A magnet coupling drives a propeller from a dry motor can, 300 m down. This piece closes the can between the two magnet rings and carries the propeller's hub. Distances run aft from the can's rear face.
- Can: 58 mm across, with a 34 mm bore free for 7.5 mm inward, and eight M3 threads on a 46 mm circle. Four of them also hold a part that lies flat behind this one. At the bore's inner end lies a loose plate that keeps the motor's bearing in; this piece holds the plate there.
- Inner magnets, dry: 26 mm across, from 11 to 41 mm. Outer ring, wet: 31 mm inside, at the same place. The coupling weakens fast as the gap grows.
- Hub: two ball bearings of 10 mm bore, with outer faces at 49 and 83 mm. They bring 85 N of thrust ahead, less astern.
- Behind them go an M6 washer, a nut and a zinc anode with an M6 thread.
- 30 bar of seawater outside, 3,000 rpm. 60 a year.

Only 2.5 mm lies between the magnets, running gaps included. A 1 mm wall, 29.5 mm outside, leaves 0.75 mm on each side. It bears 3 × 14.75 / 1 = 44 MPa. A plastic of 3 GPa would buckle at about 1.4 MPa, half the pressure; aluminium conducts well, so the turning magnets would heat it. Titanium grade 2 is strong, not magnetic, a poor conductor and safe in seawater.

Cup and axle are turned as one piece, so the hub runs true to the wall and nothing needs sealing between them. A 5 mm floor joins them. The axle is 9.97 mm across, with a 12.5 mm shoulder for the thrust ahead; the nut on the M6 end takes the thrust astern, with 0.3 mm of float.

The spigot has one O-ring groove. The 3 mm flange has four countersunk holes for its own screws, so the next part lies flat, and four plain ones for that part's.

CAD program (CadQuery, mm):

```python
"""Barrier cup. z runs aft, and the can's rear face is at z = 186."""

import cadquery as cq

CLEAR = {2: 2.4, 3: 3.4, 4: 4.5, 5: 5.5, 6: 6.6}
SUNK_HEAD = {3: (6.72, 2), 4: (8.96, 2.5), 5: (11.2, 3)}  # ISO 10642: head, key

SMALL_SEAL = 2  # groove for a 1.5 mm cord
CAN_END = 186
CAN_TAIL_D = 58
BEARING_W = 7
BEARING_Z = (96, 170)
CUP_SEAT_D, KEEPER_Z, KEEPER_T, FLANGE_T = 34, BEARING_Z[1] + BEARING_W, 1.5, 3
BARRIER_BORE = 27.5
BARRIER_D = 29.5
MAGNET_Z = (197, 227)
HUB_BEARING = (10, 22, 6)
AXLE_D, AXLE_PLAY, AXLE_Z, AXLE_THREAD, AXLE_SHOULDER = HUB_BEARING[0], 0.03, (235, 269), 18, (12.5, 1)
END_FLOAT = 0.3
SCREW_CIRCLE_D = 46
SEAT_Z = KEEPER_Z + KEEPER_T
RELIEF_D, RELIEF_W = 4.6, 1.6

# flange, with screws for the part behind, and the cup's own
cup = (
    cq.Workplane("XY", origin=(0, 0, CAN_END))
    .circle(CAN_TAIL_D / 2)
    .extrude(FLANGE_T)
    .faces("<Z or >Z")
    .edges()
    .chamfer(0.3)
    .faces(">Z")
    .workplane()
    .polarArray(SCREW_CIRCLE_D / 2, 45, 360, 4)
    .hole(CLEAR[3])
    .faces(">Z")
    .workplane()
    .polarArray(SCREW_CIRCLE_D / 2, 0, 360, 4)
    .cskHole(CLEAR[3], SUNK_HEAD[3][0], 90)
)

# barrier and axle
cup = (
    cup.faces(">Z")
    .workplane()
    .circle(BARRIER_D / 2)
    .extrude(AXLE_Z[0] - AXLE_SHOULDER[1] - CAN_END - FLANGE_T)
    .faces(">Z")
    .edges()
    .chamfer(0.5)
    .faces(">Z")
    .workplane()
    .circle(AXLE_SHOULDER[0] / 2)
    .extrude(AXLE_SHOULDER[1])
    .faces(">Z")
    .workplane()
    .circle((AXLE_D - AXLE_PLAY) / 2)
    .extrude(AXLE_Z[1] + END_FLOAT - AXLE_Z[0])
    .faces(">Z")
    .edges()
    .chamfer(0.5)
)

# thread and its relief, at the major diameter
cup = (
    cup.faces(">Z")
    .workplane()
    .circle(RELIEF_D / 2)
    .extrude(RELIEF_W)
    .faces(">Z")
    .workplane()
    .circle(6 / 2)
    .extrude(AXLE_THREAD - END_FLOAT - RELIEF_W)
    .faces(">Z")
    .edges()
    .chamfer(0.7)
)

# seat in the can, and the bore
cup = (
    cup.faces("<Z")
    .workplane()
    .circle((CUP_SEAT_D - 0.06) / 2)
    .extrude(CAN_END - SEAT_Z)
    .faces("<Z")
    .edges()
    .chamfer(0.5)
    .faces("<Z")
    .workplane()
    .hole(BARRIER_BORE, MAGNET_Z[1] + 2 - SEAT_Z)
    .faces("<Z")
    .edges(cq.selectors.RadiusNthSelector(0))
    .chamfer(0.3)
)

seal_groove = (
    cq.Workplane("XY", origin=(0, 0, 181))
    .circle(CUP_SEAT_D / 2 + 1)
    .circle(31.7 / 2)
    .extrude(SMALL_SEAL)
)

result = cup.cut(seal_groove)
```
